At the outer end of each wishbone of a small race car, a housing holds the ball joint that carries the upright. The joint's race is 22 mm across and 10.5 mm wide; from its centre, the ball's spacers have 13 mm necks that widen from 10.5 mm out to 19 mm across at 13.5 mm, and they tilt 12.5° every way. Two S355 tubes, 22 mm in diameter, arrive level with that centre and can be cut to suit, while the whole end works in a slot 30.2 mm high whose floor is 24 mm from the centre. The joint pushes with up to 1.4 kN along its axis toward one side, 0.3 kN toward the other when the wheel hangs, and 2.2 kN across it, in road dirt and rain; 160 a year.

The tubes are S355, so the cup is turned from the same steel and welds to them without trouble. It is 22 mm high, like the tubes, which gives the weld their full height. That is also the limit: tilted by 12.5°, its chamfered edge comes within about 0.1 mm of the slot's faces. The 40 mm outside leaves 4 mm to the slot's floor and a 9 mm wall round the race.

The large axial load goes one way, so a fixed shoulder with a 19 mm throat takes it: 1.4 kN on 97 mm² is 14 MPa. The 0.3 kN the other way needs only a spring ring, in a groove 23 mm across and 1.1 mm wide.

Welding pulls the bore, so the seat is 22.05 mm, and retaining compound fills the play. Both mouths open to 26 mm, because the tilted spacers would touch a straight 19 mm throat.

The part in FreeCAD (millimetres):

```python
"""Bearing cup."""

import FreeCAD as App
import Part
from FreeCAD import Vector

Z = Vector(0, 0, 1)
RACE_D = 22
RACE_W = 10.5
RACE_SEAT = RACE_D + 0.05  # room for the weld's pull, filled with retaining compound
CUP_D, CUP_H, CUP_THROAT, CUP_MOUTH, CUP_GROOVE, CUP_GROOVE_W = 40, 22, 19, 26, 23, 1.1


def turned(*profile):
    """Revolves a profile of (radius, z) about z."""
    points = [Vector(r, 0, z) for r, z in profile]
    face = Part.Face(Part.makePolygon(points + points[:1]))
    return face.revolve(Vector(0, 0, 0), Z, 360)


def disc(d, z0, z1):
    return Part.makeCylinder(d / 2, z1 - z0, Vector(0, 0, z0))


CUP_OUTSIDE = [(CUP_D / 2 - 0.5, -CUP_H / 2), (CUP_D / 2, 0.5 - CUP_H / 2), (CUP_D / 2, CUP_H / 2 - 0.5), (CUP_D / 2 - 0.5, CUP_H / 2)]
CUP_INSIDE = [(CUP_MOUTH / 2, CUP_H / 2), (RACE_SEAT / 2, CUP_H / 2 - 2), (RACE_SEAT / 2, -RACE_W / 2),  # both mouths open out, so that the spacers can tilt
              (CUP_THROAT / 2, -RACE_W / 2), (CUP_THROAT / 2, 2.5 - CUP_H / 2), (CUP_MOUTH / 2, -CUP_H / 2)]

cup = turned(*CUP_OUTSIDE, *CUP_INSIDE)
cup = cup.cut(disc(CUP_GROOVE, RACE_W / 2, RACE_W / 2 + CUP_GROOVE_W))

result = cup
Part.show(result)
```
